An 80 mm fan cools the electronics in a trainer's foot and blows 12 l/s through slots in a plastic cover. The fan hangs behind a steel plate, 96 mm wide, with a 76 mm round opening, and the slots lie in a field of about 76 × 76 mm opposite it. The cover's inside is 8 mm from the plate at the middle, but curves in to about 5 mm at 44 mm to either side. The warm air must go out through the slots and not back into the housing. The cover is slid on and off from behind for service. 150 a year.

The gap isn't even, so the seal has to be soft. The ring is 10 mm thick, of soft closed-cell EPDM foam, as open cells would let the air through. It is pressed by 2 mm at the middle and by 5 mm, or half, at the sides, which such foam takes, so it touches the cover all round. A ring 6 mm thick would be pressed by about 1 mm at its sides, where the cover curves in, but would stop 2 mm short at the middle, above and below the opening. That would leave some 300 mm² open, beside about 2800 mm² of slots within the ring, so about a tenth of the warm air would go back into the housing. The cover comes on almost square to the plate, so it presses the ring and hardly drags it.

The bore is 76 mm, equal to the plate's opening, so nothing narrows the air's way. The corners of the slots' field lie outside the ring and carry none of the fan's air. The outside is 88 mm, which gives a 6 mm wide face to glue to the plate and stays within its 96 mm. It is glued to the plate and not to the cover, so it keeps its place when the cover is off. The ring is cut by laser from foam sheet and needs no tool.

CAD program (build123d, mm):

```python
"""Fan gasket. Leads the fan's air to the cover's vents."""

from build123d import *

UP = (0, 0, 1)
FAN = (80, 25, 76)
FAN_GASKET = (88, 10)  # soft closed-cell EPDM foam, before the cover presses it to 8 at the middle and 5 at the sides


def facing(at, z, x=None):
    """A place whose z axis points along z."""
    return Location(Plane(Vector(at), x_dir=x, z_dir=Vector(z)))


def peg(d, at, along, length, mode=Mode.ADD):
    with Locations(facing(at, along)):
        Cylinder(d / 2, length, align=(Align.CENTER, Align.CENTER, Align.MIN), mode=mode)


def disc(d, z0, z1, at=(0, 0), mode=Mode.ADD):
    peg(d, (*at, z0), UP, z1 - z0, mode)


def bore(d, z0, z1, at=(0, 0)):
    disc(d, z0, z1, at, Mode.SUBTRACT)


with BuildPart() as gasket:
    disc(FAN_GASKET[0], 0, FAN_GASKET[1])
    bore(FAN[2], 0, FAN_GASKET[1])

result = gasket.part
```
